Job: turn a toy's wheel axle at half the speed of an upright pinion. Distances x are along the axle from the pinion's axis.

The pinion is acetal, 10 teeth, module 0.5, shift +0.3, tip radius 3.05 mm, and spans 3.45 to 7.05 mm above the axle's centre.

The axle is 3.0 mm steel. A 4.6 mm collar on it has its outer face at x = 2.8; beyond that the axle is knurled for 4.7 mm, to 3.15 mm over the crests. Its end is 2.0 mm, knurled to 2.15, and this part is slid on over it.

A 3 N spring pushes axle and gear towards a flat acetal wall at x = 8.6. The part must rub on that wall, dry, as a steady brake of a few N mm, and so hold the mesh at its proper depth.

Stall torque on the axle is 32 N mm. Below the axle there is room to a radius of 6.45 mm. Yearly need: 50,000.

Half speed needs twenty teeth on a face towards the pinion. Moulded PA6 suits the acetal on both sides: pinion and wall.

There is little room for teeth. Inside 4.7 mm radius the pinion has no involute left, and at 5.9 mm the crown's teeth are down to a 0.26 mm land. They therefore run from 4.9 to 5.9 mm, on a 1.2 mm web of 12.1 mm diameter, 0.4 mm inside the room allowed.

The mesh is set by length. The hub reaches from the collar's face to the wall, 5.8 mm, so the spring holds the teeth where they belong, 0.85 mm deep in the pinion. The hub's end is 5.5 mm across, a small ring that rubs at about 2.2 mm mean radius and keeps the brake gentle.

The bore is 2.95 mm: a press fit on the axle that still passes freely over the knurled 2 mm end. That length also gives a long grip for the 32 N mm.

The part in CadQuery (millimetres):

```python
"""Axle crown. z = 0 is the root plane of its teeth, at x = 3.2 on the axle; z points towards the pinion, against x."""

from math import acos, cos, pi, radians, tan
import cadquery as cq

WALL = 1.2
DRAFT = 0.6
SLOPE = tan(radians(DRAFT))
LEAD_IN, SEAT_LEAD_IN = 0.3, 0.15  # the smaller one where a bore stops on a shoulder
JOURNAL_D = 3.0  # the middle of the axle
TIGHT = 0.05
MODULE, PRESSURE = 0.5, radians(20)
PINION = (10, 0.3, 3.05, 2.05)
CROWN_THINNING = 0.08
AXLE_CROWN = (20, 4.9, 5.9)
CROWN_TIP, CROWN_ROOT, CROWN_LAND, CROWN_RIM = 2.2, 3.2, 0.26, 0.15  # tips and roots from the pinion's axis
WHEEL_D = 18.5
AXLE_Z = WHEEL_D / 2
GROUND_GAP = 3.2
BOX_W = 20
BOX_WALL = 1.3
BOX_BOTTOM = GROUND_GAP + WALL - AXLE_Z
BOX_INNER = BOX_W / 2 - BOX_WALL
COLLAR_X = CROWN_ROOT - 0.4
CROWN_HUB_D = 5.6
CROWN_END = BOX_INNER - (CROWN_HUB_D / 2 - BOX_BOTTOM) * SLOPE


def half_tooth(gear, r, thinning):
    """Half the angle that an involute tooth takes at radius r."""
    teeth, shift = gear[:2]
    angle = acos(min(MODULE * teeth / 2 * cos(PRESSURE) / r, 1))
    return (pi / 2 + 2 * shift * tan(PRESSURE) - thinning / MODULE) / teeth + tan(PRESSURE) - PRESSURE - tan(angle) + angle


def crown_section(teeth, r):
    """A crown tooth at radius r: the rack that the pinion rolls on there. The root plane is z = 0."""
    rolling = r * PINION[0] / teeth
    flank = tan(acos(MODULE * PINION[0] / 2 * cos(PRESSURE) / rolling))
    half = pi * r / teeth - rolling * half_tooth(PINION, rolling, 0) - CROWN_THINNING / 2
    tip = max(CROWN_TIP, rolling - (half - CROWN_LAND / 2) / flank)
    foot, top = min(half + (CROWN_ROOT - rolling) * flank, pi * r / teeth - 0.16), half + (tip - rolling) * flank
    return [(-foot, 0), (foot, 0), (top, CROWN_ROOT - tip), (-top, CROWN_ROOT - tip)]


def crown_tooth(teeth, inner, outer):
    return (
        cq.Workplane("YZ", origin=(inner, 0, 0))
        .polyline(crown_section(teeth, inner)).close()
        .workplane(offset=outer - inner)
        .polyline(crown_section(teeth, outer)).close()
        .loft(ruled=True)
    )


def hub_section(z0, z1, bore, d):
    """A gear's hub, with a lead-in at both ends of its bore."""
    r, hub, lead = bore / 2, d / 2, SEAT_LEAD_IN
    return [(r + lead, z0), (hub + z0 * SLOPE, z0), (hub, 0), (hub - z1 * SLOPE, z1 - LEAD_IN), (hub - LEAD_IN, z1), (r + lead, z1), (r, z1 - lead), (r, z0 + lead)]


crown = AXLE_CROWN
z0 = CROWN_ROOT - CROWN_END
z1 = CROWN_ROOT - COLLAR_X
bore = JOURNAL_D - TIGHT
hub_d = CROWN_HUB_D

teeth, inner, outer = crown
tooth = crown_tooth(teeth, inner, outer).val()
disc = cq.Workplane("XY").circle(outer + CROWN_RIM).circle(hub_d / 2 - 0.5).extrude(-WALL)
hub = cq.Workplane("XZ").polyline(hub_section(z0, z1, bore, hub_d)).close().revolve(360, (0, 0), (0, 1))
ring = (
    cq.Workplane("XY")
    .polarArray(0, 180 / teeth, 360, teeth)
    .eachpoint(lambda loc: tooth.moved(loc))
)

result = disc.union(hub).union(ring)
```
